- The moving plate of a spring-applied holding brake. Springs press it on a friction disc, and a magnet pulls it back 0.15 mm.
- Magnet side: outer pole 54 to 72 mm, inner pole 31 to 41.5 mm in diameter. Six springs of 43 N push at 31 mm radius, 20° to each side of 0, 120 and 240°.
- Disc side: a friction rim from 44 to 52 mm in diameter. It drags on the plate with up to 2.45 N m.
- Three fixed posts of 7 mm at 31 mm radius, at 0, 120 and 240°, must keep the plate from turning.
- A hub of 30 mm turns inside it. Cables pass beyond x = -30 mm.
- Its thickness adds to the air gap's error, of which it may use ±0.01 mm.
- 3,000 are needed a year.

The plate has to carry the magnet's flux from the inner pole out to the outer one. At 41.5 mm diameter, 4.5 mm of thickness gives π x 41.5 x 4.5 = 587 mm², about the section of the inner pole itself, so it isn't the bottleneck. Mild steel S235 serves for that.

It is a flat plate, so a laser cuts the whole outline: 72 mm across to cover the outer pole, with a 32 mm bore that clears the hub by 1 mm.

Three notches, 7.3 mm wide and open to the outside, straddle the posts. They leave 0.15 mm on each side, so the plate slides freely. Each post takes 2.45 / 0.031 / 3 = 26 N. The outline is cut off at x = -30 for the cables.

The thickness sets the air gap directly, so both faces are ground to ±0.01 mm. They stay bare, since a coating would add its own error.

The part in build123d (millimetres):

```python
"""Armature."""

import math
from build123d import *

BRAKE_D = 72
BRAKE_BORE = 31
BRAKE_FLAT = 30
BRAKE_BOLT_R = 31
BRAKE_BOLT_ANGLES = (0, 120, 240)
PLATE_T = 4.5
SPACER_D = 7
SPACER_PLAY = 0.3


def polar(radius, angle):
    return radius * math.cos(math.radians(angle)), radius * math.sin(math.radians(angle))


BRAKE_BOLTS = [polar(BRAKE_BOLT_R, a) for a in BRAKE_BOLT_ANGLES]


def armature_outline():
    with BuildSketch() as plate:
        Circle(BRAKE_D / 2)
        split(bisect_by=Plane.YZ.offset(-BRAKE_FLAT))
        with PolarLocations(BRAKE_BOLT_R + SPACER_D / 2, len(BRAKE_BOLTS)):
            SlotCenterToCenter(SPACER_D, SPACER_D + SPACER_PLAY, mode=Mode.SUBTRACT)
        fillet(plate.vertices().filter_by(lambda v: math.hypot(v.X, v.Y) > BRAKE_D / 2 - 0.1 and abs(v.Y) > 1), 1)
        Circle(BRAKE_BORE / 2 + 0.5, mode=Mode.SUBTRACT)
    return plate.sketch


with BuildPart() as armature:
    extrude(armature_outline(), PLATE_T)

result = armature.part
```
